- Spaces two ring-shaped electromagnets that hold a spinning thrust disc between them.
- Disc: 78 mm across, 8 mm thick, magnetic steel. Each magnet face must stand 0.4 mm from it, within about 0.01 mm.
- Each magnet has a centring step, 79.9 mm across and 2 mm high, with its pole face on the step's end. Behind the step the magnet is 96 mm across.
- Four M4 screws on an 88 mm circle, at 0° and every 90°, clamp magnets and ring together.
- Coil leads run past the outside at 225°, in an 8 mm wide channel that reaches in to radius 42 mm. They must never touch the disc.
- Field must not pass from magnet to magnet through the ring.
- Works in vacuum. 300 a year.

Height is the dimension that matters: 8 mm of disc, two 0.4 mm gaps and two 2 mm steps make 12.8 mm. Both faces are ground to it. Stainless 304 is practically non-magnetic, so the field crosses the gaps to the disc and does not bypass it.

The ring is turned from tube. Its 80 mm bore centres both magnets with 0.05 mm a side and clears the disc by 1 mm. The outside is 96 mm, flush with the magnets. Four 4.5 mm holes pass the screws with 1.75 mm of metal on both sides.

An 8 mm flute continues the lead channel. It stops 2 mm short of the bore, and that wall keeps the leads off the disc.

The model, in FreeCAD:

```python
"""Gap ring."""

import FreeCAD as App
import Part
from FreeCAD import Vector
from math import cos, radians, sin

POT_SCREWS_CIRCLE = 88
POT_SCREWS_COUNT = 4
POT_SCREWS_CLEAR = 4.5  # M4
MAGNET_GAP = 0.4
CORE_D = 96
MOTOR_WAY = 225
FLUTE_W = 8
FLUTE_R = 46
PILOT_H = 2
DISC_T = 8
GAP_RING_BORE = 80
GAP_RING_H = DISC_T + 2 * (MAGNET_GAP + PILOT_H)
Z_AXIS = Vector(0, 0, 1)


def polar(r, angle, z=0):
    return Vector(r * cos(radians(angle)), r * sin(radians(angle)), z)


def ring(bore, d, height, edge):
    """A ring with all four rims chamfered."""
    r0, r1 = bore / 2, d / 2
    points = [(r0 + edge, 0), (r1 - edge, 0), (r1, edge), (r1, height - edge),
              (r1 - edge, height), (r0 + edge, height), (r0, height - edge), (r0, edge)]
    corners = [Vector(r, 0, z) for r, z in points]
    half = Part.Face(Part.makePolygon(corners + corners[:1]))
    return half.revolve(Vector(0, 0, 0), Z_AXIS, 360)


def clear_holes(height):
    return [Part.makeCylinder(POT_SCREWS_CLEAR / 2, height + 2,
                              polar(POT_SCREWS_CIRCLE / 2, k * 360 / POT_SCREWS_COUNT, -1))
            for k in range(POT_SCREWS_COUNT)]


def notch(r, angle, width, z0, z1):
    """A way for leads along the axis, open outward from its round end at r."""
    w = width / 2
    end = r + CORE_D / 4
    a, b = Vector(r, w, z0), Vector(r, -w, z0)
    c, d = Vector(end, -w, z0), Vector(end, w, z0)
    way = Part.Wire([
        Part.Arc(a, Vector(r - w, 0, z0), b).toShape(),
        Part.LineSegment(b, c).toShape(),
        Part.LineSegment(c, d).toShape(),
        Part.LineSegment(d, a).toShape(),
    ])
    solid = Part.Face(way).extrude(Vector(0, 0, z1 - z0))
    return solid.rotated(Vector(0, 0, 0), Z_AXIS, angle)


gap_ring = ring(GAP_RING_BORE, CORE_D, GAP_RING_H, 0.3)
for hole in clear_holes(GAP_RING_H):
    gap_ring = gap_ring.cut(hole)
gap_ring = gap_ring.cut(notch(FLUTE_R, MOTOR_WAY, FLUTE_W, -1, GAP_RING_H + 1))

result = gap_ring
Part.show(result)
```
